- Front half of a tilting camera's housing on a small drone.
- Datum: middle of the tilt axis; x along it, y up, z in the direction of view.
- Rear half: outline 28.2 mm wide, y -9.6 to 12.4, corners 3 mm. It meets this part at z -2.5, but at z 0 beside the axis. Its 1.4 mm screws come from behind at x ±7.5, y -6.2.
- Camera module: 8 x 8 x 4.5 mm with a 6.2 mm lens barrel, at x -6.4, y 4.1. Its horizon must be level.
- Servo: x -3.4 to 12.4, y -3.1 to 10.4, z ±3.1; its 5 mm shaft leaves on the right.
- Bearings: cheeks at x ±14.6; left bore 5.9 mm, through which the leads leave.
- Front label: 22.4 x 15.6 x 0.3 mm.
- View turns from level to straight down; nothing may reach more than 14 mm below the axis.
- Hard landing: 11 N on the lower front edge.
- 100,000 a year.

What limits this part is the ground under it. The front tapers from the full outline to a smaller face, so its lower edge swings only 12.7 mm from the axis, inside the 14 allowed.

It is an ABS shell with 1.1 mm walls, open to the rear for a two-plate mould. The seam steps forward to the axis at both sides. There each half forms half of the bearings: on the left a 5.7 mm trunnion with a 3.8 mm bore for the leads, on the right a 5.2 mm hole for the shaft.

A wall under the camera module and two ribs over it leave 8.06 mm for its 8 mm, which keeps the picture level. Their mouth is flared, since the module goes in from behind. Two notched ribs cradle the servo.

The label lies in a recess 0.4 mm deep, so its edge can't be rubbed up. The screw bosses grow out of the lower wall, and their 6 mm pilot holes open at the seam.

CAD program (FreeCAD, mm):

```python
"""Camera front. Here z is 0 at the seam, so the tilt axis lies at z 2.5."""

import math
import FreeCAD as App
import Part
from FreeCAD import Vector

WALL, THIN, RIB_DRAFT = 1.1, 1.0, 0.6
COVE = WALL / 2
SMALL_BOSS_D = 3.2
SMALL_PILOT_D = 1.1
SIDES = (-1, 1)
AXLE_LEAD = 2.5  # the tilt axis lies this far ahead of the housing's seam, so that the face's lower edge swings only 12.7 from it
CASE_W, CASE_LOW, CASE_HIGH, CASE_R, CASE_SHOULDER, CASE_FRONT = 28.2, -9.6, 12.4, 3, 9.6, 12.7
FACE_W, FACE_H, FACE_Y, FACE_R, FACE_RIM, FACE_T = 22.4, 15.6, 1, 1, 0.75, 0.3
LENS_AT = (-6.4, 4.1)
LENS_D = 6.4
MODULE_W = 8
TRUNNION_D, TRUNNION_BORE, TRUNNION_END, LUG_HALF = 5.7, 3.8, 16.4, 4  # the hollow one, on the left
SERVO_Y = (-3.1, 10.4)
SERVO_T = 6.2
COUPLER_D = 5
POCKET_H = 2  # round the camera module
CRADLE_X = (1, 10)
CASE_SCREW = (7.5, -6.2)


def tan(degrees):
    return math.tan(math.radians(degrees))


def pair(x, y):
    return [(side * x, y) for side in SIDES]


def rect(x0, x1, y0, y1, r=0):
    return x0, x1, y0, y1, r


def outline(plan, inset=0.0, z=0.0):
    """A rectangle with rounded corners, drawn in by inset, at height z."""
    x0, x1, y0, y1, r = plan
    x0, x1, y0, y1 = x0 + inset, x1 - inset, y0 + inset, y1 - inset
    corners = [Vector(x1, y0, z), Vector(x1, y1, z), Vector(x0, y1, z), Vector(x0, y0, z)]
    if not r:
        return Part.makePolygon(corners + corners[:1])
    r = max(r - inset, 0.2)
    ways = [Vector(1, 0, 0), Vector(0, 1, 0), Vector(-1, 0, 0), Vector(0, -1, 0)]
    bends = []
    for k, p in enumerate(corners):
        a, b = ways[k], ways[(k + 1) % 4]
        bends.append((p - a * r, p + (b - a) * (r * (1 - math.sqrt(0.5))), p + b * r))
    edges = []
    for (start, middle, end), after in zip(bends, bends[1:] + bends[:1]):
        edges.append(Part.Arc(start, middle, end).toShape())
        edges.append(Part.LineSegment(end, after[0]).toShape())
    return Part.Wire(edges)


def stack(*rings):
    return Part.makeLoft(list(rings), True, True)


def slab(plan, z0, z1, inset=0.0):
    return Part.Face(outline(plan, inset, z0)).extrude(Vector(0, 0, z1 - z0))


def tapered(plan, z0, z1, draft, inset=0.0):
    """A drafted prism that has the plan's size at z0 and narrows toward z1."""
    return stack(outline(plan, inset, z0), outline(plan, inset + abs(z1 - z0) * tan(draft), z1))


def rib(plan, z0, z1, draft=RIB_DRAFT):
    """A drafted prism that has the plan's size at its tip z1."""
    return tapered(plan, z0, z1, draft, -abs(z1 - z0) * tan(draft))


def axle(d, x0, x1):
    """A cylinder on the tilt axis."""
    return Part.makeCylinder(d / 2, x1 - x0, Vector(x0, 0, AXLE_LEAD), Vector(1, 0, 0))


def pilot(x, y, depth):
    """Cored hole for a thread-forming screw, with its lead-in."""
    r = (SMALL_PILOT_D - 0.05) / 2
    height = depth + 0.05
    core = Part.makeCone(r + height * tan(RIB_DRAFT), r, height, Vector(x, y, -0.05))
    lead_in = Part.makeCone(SMALL_PILOT_D / 2 + 0.3, SMALL_PILOT_D / 2 - 0.1, 0.4, Vector(x, y, -0.1))
    return core.fuse(lead_in)


CASE_PLAN = rect(-CASE_W / 2, CASE_W / 2, CASE_LOW, CASE_HIGH, CASE_R)
FACE_PLAN = rect(-FACE_W / 2, FACE_W / 2, FACE_Y - FACE_H / 2, FACE_Y + FACE_H / 2, FACE_R)
FACE_Z = CASE_FRONT - FACE_T - 0.1


def case_form(w=0.0):
    """The front half of the camera's housing, or the room w inside it."""
    return stack(
        outline(CASE_PLAN, w, -1 if w else 0),
        outline(CASE_PLAN, w + 0.17, CASE_SHOULDER - 0.4 * w),
        outline(FACE_PLAN, 0.25 * w - FACE_RIM, FACE_Z - w if w else CASE_FRONT),
    )


def case_lugs(play=0.0):
    """Beside the cheeks the seam steps forward to the tilt axis."""
    return tapered(rect(-CASE_W, CASE_W, -LUG_HALF - play, LUG_HALF + play), -0.5, AXLE_LEAD, 5)


def case_bores():
    return [axle(TRUNNION_BORE, -30, -CASE_W / 2 + 2), axle(COUPLER_D + 0.2, CASE_W / 2 - 2, 30)]


def case_half():
    floor = FACE_Z - WALL + 0.3
    room = case_form(WALL)
    # the edges round the shoulder and round the face
    room = room.makeFillet(COVE, [e for e in room.Edges if e.BoundBox.ZMin > AXLE_LEAD])
    half = case_form().cut(room).cut(case_lugs(0.05))
    trunnion = axle(TRUNNION_D, -TRUNNION_END, WALL / 2 - CASE_W / 2)
    trunnion = trunnion.common(slab(rect(-30, 30, -30, 30), AXLE_LEAD, AXLE_LEAD + 10))
    half = half.fuse(trunnion).removeSplitter()
    for bore in case_bores():
        half = half.cut(bore)
    servo = slab(rect(0, 20, SERVO_Y[0] - 0.1, SERVO_Y[1] + 0.1), AXLE_LEAD - SERVO_T / 2 - 0.05, AXLE_LEAD + SERVO_T / 2 + 0.05)
    for x in CRADLE_X:  # cradle of the servo
        low = SERVO_Y[0] - (1.25 if x == CRADLE_X[0] else 0)
        cradle = rib(rect(x - 0.55, x + 0.55, low, CASE_HIGH), floor, 0.1).common(case_form(WALL / 2))
        half = half.fuse(cradle.cut(servo)).removeSplitter()
    return half


def module_pocket():
    """A wall under the camera module and two ribs over it keep its horizon level."""
    (x, y), half, floor = LENS_AT, MODULE_W / 2 + 0.03, FACE_Z - WALL
    ribs = [rect(-CASE_W / 2, x + half, y - half - THIN - 0.35, y - half)]
    for dx, _ in pair(half - 1.4, 0):
        ribs.append(rect(x + dx - THIN / 2, x + dx + THIN / 2, y + half, CASE_HIGH))
    mouth = stack(
        outline(rect(x - 9, x + 9, y - half + 0.1, y + half - 0.1), 0, floor - POCKET_H + 0.6),
        outline(rect(x - 9, x + 9, y - half - 0.4, y + half + 0.4), 0, floor - POCKET_H - 0.1),
    )
    return [slab(plan, floor - POCKET_H, floor + 0.3).common(case_form(WALL / 2)).cut(mouth) for plan in ribs]


def make_camera_front():
    front = case_half()
    for part in module_pocket():
        front = front.fuse(part).removeSplitter()
    r = SMALL_BOSS_D / 2
    for x, y in pair(*CASE_SCREW):
        boss = rib(rect(x - r, x + r, CASE_LOW - r, y + r, r - 0.05), FACE_Z - WALL + 0.3, 0)
        front = front.fuse(boss.common(case_form(WALL / 2))).removeSplitter()
    for x, y in pair(*CASE_SCREW):
        front = front.cut(pilot(x, y, 6))
    front = front.cut(slab(FACE_PLAN, FACE_Z, CASE_FRONT + 1, -0.1))
    lens_z = FACE_Z - WALL - 0.1
    front = front.cut(Part.makeCylinder(LENS_D / 2, CASE_FRONT - lens_z, Vector(*LENS_AT, lens_z)))
    return front.removeSplitter()


result = make_camera_front()
Part.show(result)
```
